Inside a vacuum chamber, a 316L heating disc of 160 × 10 mm and 1.5 kg holds a wafer at 400 °C, and must be carried from a door at 150 °C without warming it much, also when drawn out and loaded with 0.5 kg. With the origin in the middle of the disc's underside and x toward the door, the disc has M3 threads, six on 148 mm, the first 30° from x, and two on 30 mm, at y ±15; the door's inner face at x 146 has a recess of 98 × 12.1 mm, 1 mm deep and centred at z 2, with M5 threads at y ±36. Three 3 mm sheaths leave the disc at y −11, 0 and 11, z 1.5, and run into the door in 6 mm sleeves from x 133 on; everything passes a slit 176 mm wide from z −10 to 20, meets trimethylaluminium and water vapour, and is built 30 times a year.

Carrying a hot disc from one side while passing little heat calls for a poor conductor and slim arms. 316L conducts poorly, and it grows with the disc. The tray is milled in one piece from ground plate, with no joint to sag.

A 4 mm plate lies under the whole disc and takes countersunk screws from below. Two arms, each 6 mm wide, 12 high and 50 long, lead to the door. They pass 144 mm² × 17 W/m K × 250 K / 50 mm = 12 W. Stood on edge, they are four times as stiff as if laid flat, for the same heat.

The weakest section is the 52 × 4 mm neck just beyond the disc. With disc, plate and load at 26 N, it sees 26 × 81 / 139 mm³ = 15 MPa.

The end bar, 90 × 12 mm, sits 1 mm deep in the door's recess with 0.1 mm of play in height, which keeps the disc level. A gap 30 mm wide in its top lets the three sleeves through.

The model, in CadQuery:

```python
"""Tray. The bottom plate of the chuck, which is the heating disc. It stands out freely on two slim arms that keep its heat from the door."""

import cadquery as cq

CLEAR = {3: 3.4, 4: 4.5, 5: 5.5, 6: 6.6}
CHAMBER_FRONT = 146
CHUCK_D = 160
CHUCK_Z = 410
TRAY_T = 4
ARM_H = 12
ARM_Y, ARM_X, TRAY_WINDOW_X, TRAY_R, TRAY_BAR_W, SHEATH_GAP = (20, 26), 82, 88, 4.5, 90, 30
SHEATH_D = 3
END_SLEEVE_D = 6
SHEATH_WAY = END_SLEEVE_D + 0.1
SLEEVE_DROP = (SHEATH_WAY - SHEATH_D) / 2 + 0.25
EAR_T = 8
REGISTER_DEEP = 1
TRAY_BAR_X = CHAMBER_FRONT - EAR_T
EAR_Y, EAR_Z = 36, CHUCK_Z - TRAY_T + ARM_H / 2


def block(x0, x1, width, z0, z1):
    """A box from x0 to x1 and z0 to z1, centred across the tray."""
    return cq.Workplane("XY", origin=(x0, 0, z0)).box(x1 - x0, width, z1 - z0, centered=(False, True, False))


top, end = ARM_H - TRAY_T, CHAMBER_FRONT + REGISTER_DEEP

# Arms and front bar
arms = (
    block(0, TRAY_BAR_X, 2 * ARM_Y[1], -TRAY_T, top)
    .union(block(TRAY_BAR_X, end, TRAY_BAR_W, -TRAY_T, top))
    .edges("|Z")
    .edges("<Y or >Y")
    .fillet(1)
)

# Chuck plate, with the inner corners of the arms rounded at both ends
part = (
    cq.Workplane("XY", origin=(0, 0, -TRAY_T))
    .circle(CHUCK_D / 2)
    .extrude(ARM_H)
    .union(arms)
    .edges("|Z")
    .edges(cq.selectors.BoxSelector((1, -ARM_Y[1] - 1, -TRAY_T), (TRAY_BAR_X + 1, ARM_Y[1] + 1, top)))
    .fillet(TRAY_R)
)

# Window between the arms
window = block(TRAY_WINDOW_X, TRAY_BAR_X, 2 * ARM_Y[0], -TRAY_T, top).edges("|Z").fillet(TRAY_R)

part = (
    part.cut(block(-CHUCK_D, ARM_X, 2 * CHUCK_D, 0, top))
    .cut(window)
    .cut(block(ARM_X, TRAY_WINDOW_X + 2 * TRAY_R, 2 * ARM_Y[0], 0, top))
    .cut(block(TRAY_BAR_X, end, SHEATH_GAP, -SLEEVE_DROP, top))
)

# Holes for ISO 10642 heads
part = (
    part.faces("<Z")
    .workplane(origin=(0, 0, -TRAY_T))
    .polarArray(148 / 2, 30, 360, 6)
    .cskHole(CLEAR[3], 2 * 1.12 * 3, 90)
    .faces("<Z")
    .workplane(origin=(0, 0, -TRAY_T))
    .pushPoints([(0, -15), (0, 15)])
    .cskHole(CLEAR[3], 2 * 1.12 * 3, 90)
)

# Screw holes in the ears
ear_holes = (
    cq.Workplane("YZ", origin=(TRAY_BAR_X, 0, 0))
    .pushPoints([(-EAR_Y, EAR_Z - CHUCK_Z), (EAR_Y, EAR_Z - CHUCK_Z)])
    .circle(CLEAR[5] / 2)
    .extrude(end - TRAY_BAR_X)
)

result = part.cut(ear_holes)
```
